This ring frames the flip-up lid on a robot vacuum, caps the lid's hinge seats and stops the lid when open. We need 60,000 a year.

Datum: centre of the lid's arc on the deck, x forward, z up.

- Lid: radius 85.7, cut straight at x = 67.6, top at z = 2.5.
- Surrounding plate: opening of radius 93.45, straight side at x = 75.65, top at z = 2.5.
- Deck: ABS, with 2.2 mm holes at (73, 0), (0, ±91) and (−91, 0).
- Hinge: axis at x = 74, z = −1.75. The pins are 3.2 mm thick, in seats open at the top. The lid's hinge edge sweeps round this axis at radius 6.4.
- The deck is open under the ring at x 63.8 to 76.4, y 23.1 to 39.9, on both sides.

At 95° the lid's two arms press up under the ring at x = 68.5. A 2 N push at the lid's far edge, 160 mm from the hinge, makes that 29 N each. The ring should look metallic.

The ring has to hold down four hinge pins, two on each arm, and still let the lid's edge swing past. It is 7 mm wide, with a flat underside 0.15 mm above the pins.

Its outer edge is 2.7 mm high. Toward the lid the top slopes down to 1.3 mm. That inner edge is then √(5.5² + 3.05²) = 6.3 mm from the hinge axis, just inside the 6.4 mm sweep. At full height it would be at 7.1 mm and the lid would jam.

The gap is 0.15 mm to the plate, 0.6 mm round the lid and 0.9 mm at its straight side. Four 2 mm pegs locate the ring.

The open lid levers upward, so pegs alone won't hold it. I mould it in ABS, which can be solvent-cemented to the ABS deck, and paint it silver.

CAD program (CadQuery, mm):

```python
"""Lid trim. Here z is measured from the floor under the robot, so the brief's z = 0, the deck, is at 75."""

import cadquery as cq

WALL = 2
TOP = 77.5
DECK = 75  # the face that the plate lies on
TRIM_R, TRIM_FLAT, TRIM_W = 93.3, 75.5, 7
TRIM_PEGS = [(0, 91), (0, -91), (-91, 0), (73, 0)]
PEG_D = 2


def d_shape(radius, flat, corner=0.8):
    return (
        cq.Sketch()
        .circle(radius)
        .push([(flat + radius, 0)])
        .rect(2 * radius, 2 * radius, mode="s")
        .reset()
        .vertices(">X")
        .fillet(corner)
        .reset()
    )


outer, inner = d_shape(TRIM_R, TRIM_FLAT), d_shape(TRIM_R - TRIM_W, TRIM_FLAT - TRIM_W)
deck = cq.Workplane("XY", origin=(0, 0, DECK))

opening = deck.placeSketch(inner).extrude(TOP + 1 - DECK)

# the face slopes down to the lid
slope = (
    cq.Workplane("XY")
    .placeSketch(
        inner.moved(cq.Location((0, 0, DECK + 1.3))),
        d_shape(TRIM_R - 1.5, TRIM_FLAT - 1.5).moved(cq.Location((0, 0, TOP + 0.25))),
    )
    .loft(combine=False)
)

pegs = deck.pushPoints(TRIM_PEGS).circle(PEG_D / 2).extrude(-WALL)

trim = (
    deck.placeSketch(outer)
    .extrude(TOP + 0.2 - DECK)
    .faces(">Z")
    .edges()
    .chamfer(0.4)
    .cut(opening)
    .cut(slope)
    .union(pegs)
)

result = trim
```
